Each trolley wheel overhangs from one side of a plate and needs a fixed axle. From the outer bearing's free face, the stack on the axle runs like this:

- 6001 bearing, 8 mm; spacer, 2 mm; 6001 bearing, 8 mm; spacer, 2 mm
- plate, 7.94 mm, with a 12 mm reamed hole at two wheels and a 13 mm hole at the other two, where the axle is shifted to set the play
- collar, 6 mm; washer, 2.5 mm; two M12 nuts of 10.8 mm each

The bearings' inner rings are 17.1 mm across. The wheel's face stands 0.5 mm proud of the bearing. The wheel brings 70 N across the axle and, when someone pushes at the machine, a bending moment of 11 N·m. The fitter must be able to hold the axle while he tightens the nuts. Outdoor use; 400 a year.

Tightening the nuts must clamp the whole stack through the inner rings, so the axle is a headed bolt with a bearing fit. It is turned from C45 bar and coated with zinc flake.

A 15.5 mm neck under the head touches only the 17.1 mm inner ring. It is 2.5 mm long, which holds the head 2 mm off the turning wheel. The 19 mm head has two flats, 16 mm apart, for a spanner.

The shank is 11.98 mm and plain for 32 mm. It passes right through the plate, which ends at 27.9 mm, so no thread lies where the axle bends. There the moment is 11 + 70 × 0.011 = 11.8 N·m, and the stress 11,800 / 169 = 70 MPa, low for C45. The M12 thread runs on to 60 mm, about 2 mm past the second nut.

The part in CadQuery (millimetres):

```python
"""Wheel axle."""

import cadquery as cq

WHEEL_BEARING = (12, 28, 8, 17.1)  # 6001-2RS: bore, outside, width, inner ring
lead_in = 0.5
axle_head_d, axle_head_t, axle_flats, axle_neck_d, axle_neck, axle_l, axle_thread = 19, 5, 16, 15.5, 2.5, 60, 28

d = WHEEL_BEARING[0]
axle = (
    cq.Workplane("XY", origin=(0, 0, -axle_neck - axle_head_t))
    .circle(axle_head_d / 2).extrude(axle_head_t)
    .faces(">Z").workplane().circle(axle_neck_d / 2).extrude(axle_neck)
    .faces(">Z").workplane().circle((d - 0.02) / 2).extrude(axle_l - axle_thread)
    .faces(">Z").workplane().circle(d / 2).extrude(axle_thread)
)
axle = axle.faces(">Z").edges().chamfer(1.2)
axle = axle.faces("<Z").edges().chamfer(lead_in)

flats = (
    cq.Workplane("XY", origin=(0, 0, -axle_neck - axle_head_t))
    .rarray(2 * axle_flats, 1, 2, 1)
    .rect(axle_flats, axle_head_d)
    .extrude(axle_head_t)
)

result = axle.cut(flats)
```
